At the tail of a drone, above its battery door, a visible piece lets the mist out and clamps the mist maker. Datum: centreline, y forward, z up from the ground.

- Water tank in front: rear face y −60.2, with ears to x ±12.4. 1.7 mm screws come through them at (±10.4, z 41.3) and reach to y −63.6, their 1.4 mm points included.
- Mist maker at z 41.3: a 13 mm disc in a soft ring, 15 mm across and 2.9 mm thick, to be squeezed to 2.4 mm. Mist leaves the middle 4.4 mm; two thin leads leave upward.
- Battery slides in below: top z 31, end 29.7 mm wide.
- Upper shell's lip at z 48; its side walls end near y −59. Lower shell's edge at z 18.
- Red lamps at (±14.2, z 36.3) shine backward past it.
- Wet outside; 50,000 a year.

The piece is a frame around the battery's door with a plate above it, moulded in ABS. Everything on it faces forward or backward, so a two-plate mould drawn along y needs no slide.

From the front, a pocket takes the tank's end and a 15.5 mm round seat takes the soft ring. Its floor lies at y −62.6, which leaves the ring the 2.4 mm it should be squeezed to. A slot lets the leads out upward. On the tail side a shallow round dish surrounds a 4.6 mm outlet, just wider than the working middle of the disc.

The face lies at y −64.6, too thin to close over the screw pilots, so two posts stand out to −65.8 and leave about 1 mm of plastic at their ends. The screws go in by 3.4 mm; the last 1.4 mm is their point, so full thread holds over 2 mm. At 20 MPa in shear that is π × 1.7 × 2 × 20, about 210 N a screw, against some 30 N from the squeezed ring.

Openings outboard of the posts let the lamps shine through. Two legs run down beside the door to z 18, and a ramp under the sill leads the battery in. A small nib sits below the outlet.

Left solid, the plate would be 4.4 mm thick beside the round seat and 5.6 mm at the posts, and the legs would reach 4.7 mm; ABS wants about 3.5 mm at most, so the visible face would sink. These masses are therefore cored from the front to walls of about 1.5 mm. A 1.2 mm rim stays round the seat and a bar 3.6 mm high round each pilot; the thickest spot left, between the seat and the sill, is about 3 mm. The seat, the lead slot, the outlet and the top of the sill have 1° of draft, since parallel walls would drag in the mould.

The model, in CadQuery:

```python
"""Mist block."""

import math
import cadquery as cq

WALL = 1.2
DRAFT, RIB_DRAFT, SHUT_DRAFT = 1.0, 0.6, 3.0
PILOT, BOSS = 1.36, 3.6
CORE_WALL = 1.5  # left behind and beside the hollows
SEAM_Z = 14.5
JAMB_Z = 18
LIP_Z = 48
WALL_END = [(-59.3, LIP_Z), (-57.6, SEAM_Z)]
FRAME_Z = 31.3
FRAME_TOP = FRAME_Z + WALL
MIST_Z, MIST_FACE, MIST_SPLIT, MIST_POST = 41.3, -64.6, -58.7, (10.4, -65.8)
TANK_Y = (-60.2, -37.2)
DISC_SEAT = -62.6
BOOT, DISC_LEAD_SLOT = (10.8, 15, 2.9), 2.4  # bore, outside and free thickness of the silicone boot on the disc's rim
SILL_LEAD, SILL_NIB = (0.9, 2.6), (2.4, 1)  # height and length of the ramp over the battery's door; width and height of the nib under the outlet
PACK_HALF = 14
SIDES = (1, -1)
AFT = "XZ"  # sketches across the fuselage: (x, z), heights count toward the tail


def tan(degrees):
    return math.tan(math.radians(degrees))


def both(half):
    """A whole outline from the corners of its right half."""
    return [*half, *((-p[0], *p[1:]) for p in reversed(half) if p[0])]


def rect(x0, x1, y0, y1, r=0):
    return [(x0, y0, r), (x1, y0, r), (x1, y1, r), (x0, y1, r)]


def outline(points, grow=0.0, at="XY", z=0):
    """A closed wire through corners (u, v, radius), moved outward by grow."""
    spots = [cq.Vector(p[0], p[1]) for p in points]
    way = math.copysign(1, sum(a.cross(b).z for a, b in zip(spots, spots[1:] + spots[:1])))
    corners = []
    for k, p in enumerate(points):
        a, b = (spots[k] - spots[k - 1]).normalized(), (spots[(k + 1) % len(spots)] - spots[k]).normalized()
        corner = spots[k] + cq.Vector(a.y + b.y, -a.x - b.x) * (way * grow / (1 + a.dot(b)))
        if len(p) < 3 or not p[2]:
            corners.append([corner])
            continue
        r, half = max(p[2] + grow * way * math.copysign(1, a.cross(b).z), 0.25), math.acos(a.dot(b)) / 2
        corners.append([corner - a * (r * math.tan(half)), corner + (b - a).normalized() * (r * (1 / math.cos(half) - 1)), corner + b * (r * math.tan(half))])
    start = corners[-1][-1]
    path = cq.Workplane(at).workplane(offset=z).moveTo(start.x, start.y)
    for first, *arc in corners:
        path = path.lineTo(first.x, first.y)
        if arc:
            path = path.threePointArc(*((v.x, v.y) for v in arc))
    return path.close()


def drafted(points, z0, z1, grow=0.0, draft=DRAFT, at="XY"):
    """An outline drawn from z0 to z1, narrowing on the way."""
    levels = [(z0, grow), (z1, grow - abs(z1 - z0) * tan(draft))]
    return cq.Workplane(obj=cq.Solid.makeLoft([outline(points, g, at, z).val() for z, g in levels], True))


def rib(x0, x1, y0, y1, tip, root, r=0, at="XY"):
    """A rib that has its sizes at the tip and thickens toward the root."""
    return drafted(rect(x0, x1, y0, y1, r), tip, root, draft=-RIB_DRAFT, at=at)


def peg(x, z, d, tip, root, draft=RIB_DRAFT):
    """A round boss or core pin, along the fuselage, that has its diameter at the tip and thickens toward the root."""
    high = abs(root - tip)
    return cq.Workplane(obj=cq.Solid.makeCone(d / 2, d / 2 + high * tan(draft), high, cq.Vector(x, -tip, z), cq.Vector(0, tip - root, 0)))


def pilot(x, z, mouth, end):
    """The cored hole for a thread-forming screw."""
    return peg(x, z, PILOT, mouth, end, -RIB_DRAFT)


def across(profile, half=150):
    """A side view drawn right across the product."""
    return outline(profile, at="YZ").extrude(half, both=True)


def mist_pockets():
    """What the mist block's front takes: the tank's end, the disc in its boot, the two screws and the disc's leads."""
    half = MIST_POST[0] + 2.6
    return [drafted(rect(-half, half, FRAME_TOP - 0.1, 60), -TANK_Y[0], 50, draft=-SHUT_DRAFT, at=AFT), peg(0, MIST_Z, BOOT[1] + 0.5, -DISC_SEAT, 55, DRAFT),
            drafted(rect(-DISC_LEAD_SLOT / 2, DISC_LEAD_SLOT / 2, MIST_Z, 56), -DISC_SEAT, 55, draft=-DRAFT, at=AFT), *(pilot(s * MIST_POST[0], MIST_Z, -TANK_Y[0], 0.1 - MIST_FACE) for s in SIDES)]


def mist_cores(plan, leg_plan):
    """Hollows from the front, so that no wall is thick; a rim round the seat and a bar round each pilot stay."""
    rim = peg(0, MIST_Z, BOOT[1] + 3, 59, 66)
    plate, leg = drafted(plan, FRAME_TOP, 55, -CORE_WALL, 0), drafted(leg_plan, 10, FRAME_TOP, -CORE_WALL, 0)
    # x from, x to, z from, z to: below the pilots, above them, and behind the upper shell's lip
    spots = [(5, 11.3, FRAME_TOP + 0.3, MIST_Z - BOSS / 2), (5, 11.3, MIST_Z + BOSS / 2, LIP_Z - 1.7), (3, 9, LIP_Z, 52)]
    return [*(drafted(rect(s * x0, s * x1, z0, z1), 60, 65, at=AFT).cut(rim).intersect(plate) for x0, x1, z0, z1 in spots for s in SIDES),
            *(drafted(rect(s * (PACK_HALF + 1.15 + CORE_WALL), s * 18.4, JAMB_Z + CORE_WALL, FRAME_Z + 0.2), 57, 62, at=AFT).intersect(leg) for s in SIDES)]


def shell_end():
    """The side walls of the upper shell end here, with 0.15 of play."""
    (y0, z0), (y1, z1) = WALL_END
    return across([(y0 - 0.15, z0), (y1 - 0.15, z1), (-40, z1), (-40, 60), (y0 - 0.15, 60)])


sill, head, leg_x = FRAME_Z - 0.1, LIP_Z - 0.15, PACK_HALF + 1.15
face = both([(leg_x, sill), (leg_x, JAMB_Z), (20.1, JAMB_Z), (19.6, head), (8.5, head), (8.5, LIP_Z + 2.3)])
x, y = MIST_POST
plan = both([(x - 1.9, MIST_FACE, 0), (x - 1.5, y, 1), (x + 1.6, y, 1.2), (x + 2.2, -63.6, 0), (20.6, -60, 0), (20.6, -50, 0)])
leg_plan = both([(leg_x - 1, -63.2), (20.6, -59.7), (20.6, -50)])

sill_plan = both([(0, -66.2, 20), (x + 2, y + 0.4, 2), (20.6, -60.2, 0), (20.6, -50, 0)])
sill_bar = drafted(sill_plan, sill - 1, FRAME_TOP + 1, draft=0).intersect(
    drafted(rect(-30, 30, sill - 0.45, FRAME_TOP + 0.45), 49, 68, at=AFT)  # the sill thins toward the tail
)
body = drafted(plan, FRAME_TOP, 55, draft=0).union(sill_bar).union(drafted(leg_plan, 10, sill, draft=0))

high, long = SILL_LEAD
outlet = (
    drafted(face, -MIST_SPLIT, 68, draft=RIB_DRAFT, at=AFT)
    .union(drafted(face, -MIST_SPLIT, 57, draft=RIB_DRAFT, at=AFT))
    .intersect(body)
    .union(rib(-SILL_NIB[0] / 2, SILL_NIB[0] / 2, FRAME_TOP - 0.2, FRAME_TOP + 0.2 + SILL_NIB[1], 65.8, 64, 0.5, AFT))
    .cut(across([(-66.2 + long, sill - 0.01), (-66.2 - long, sill + 2 * high), (-66.2 - long, sill - 0.01)], half=leg_x - 0.3))
    .cut(shell_end())
)
for s in SIDES:
    outlet = outlet.cut(drafted(rect(s * (x + 2.5), s * 18.3, FRAME_TOP + 0.6, head - 1.4, 0.8), 56, 68, draft=-DRAFT, at=AFT))
for hollow in mist_pockets() + mist_cores(plan, leg_plan):
    outlet = outlet.cut(hollow)

dish = [(0, 1), (7.6, 1), (7.2, -0.35), (5.6, -0.35), (5.2, -0.7), (2.3, -1.05), (2.3 - 2.95 * tan(DRAFT), -4), (0, -4)]
dish_plane = cq.Plane(origin=(0, MIST_FACE, MIST_Z), xDir=(1, 0, 0), normal=(0, 0, -1))
outlet = outlet.cut(cq.Workplane(dish_plane).polyline(dish).close().revolve(360, (0, 0, 0), (0, 1, 0)))

result = outlet
```
